Fitters reach the wiring in a stand's steel column through a hand hole in its side. The hole needs a closure that staff can't open without a tool.

- Hand hole: 80 mm wide, 210 mm high, corner radius 25 mm, in a wall 6 mm thick.
- Threads in the wall: six M5, at 52.5 mm left and right of the hole's centre, at mid-height and 117.5 mm above and below it.
- The flat of the column's side reaches 95 mm to the front and 81 mm to the rear of the hole's centre.
- Beds and people bump it: allow 200 N on the middle.
- Wiped with disinfectant all day; edges within a hand's reach.
- 200 a year.

A flat plate does this job, so it is laser-cut from S235 and powder-coated like the steel around it. At 200 a year a pressed or moulded lid would not repay its tool.

The plate is 130 × 260 mm and laps the hole by 25 mm all round. That puts the six screws on solid wall, 12.5 mm inside the plate's edge. Their holes are 5.5 mm. The corners have a 10 mm radius, so that clothing and cloths don't catch.

The outer face's rim has a 1 mm radius. Left square from the laser it could cut a hand that wipes it, and powder coats a sharp edge thinly, so that disinfectant would soon find the steel. All other edges are deburred. Both are done ahead of coating.

With 200 N in the middle of the 80 mm span, the moment is 4 N m. An 80 mm wide strip of 4 mm plate then sees about 19 MPa, so a bump leaves no dent. The thickness also suits an M5 × 10 screw, which fills the 6 mm wall and doesn't stand out among the cables.

The model, in CadQuery:

```python
"""Upper side cover."""

import cadquery as cq

CLEAR = {3: 3.4, 4: 4.5, 5: 5.5, 6: 6.6, 8: 9, 10: 11, 12: 13.5}
COVER_LAP = 25
COVER_T = 4
COVER_RIM = 1  # radius round the outer face; all other edges are deburred, both before coating
SIDE_COVERS = {"lower": (690, 420), "upper": (1610, 260)}
SIDE_COVER_W = 130

name = "upper"
height = SIDE_COVERS[name][1]

result = (
    cq.Workplane("XY")
    .box(SIDE_COVER_W, height, COVER_T, centered=(True, True, False))
    .edges("|Z")
    .fillet(10)
    .faces(">Z")
    .edges()
    .fillet(COVER_RIM)
    .faces(">Z")
    .workplane(origin=(0, 0, COVER_T))
    .rarray(SIDE_COVER_W - COVER_LAP, (height - COVER_LAP) / 2, 2, 3)
    .hole(CLEAR[5])
)
```
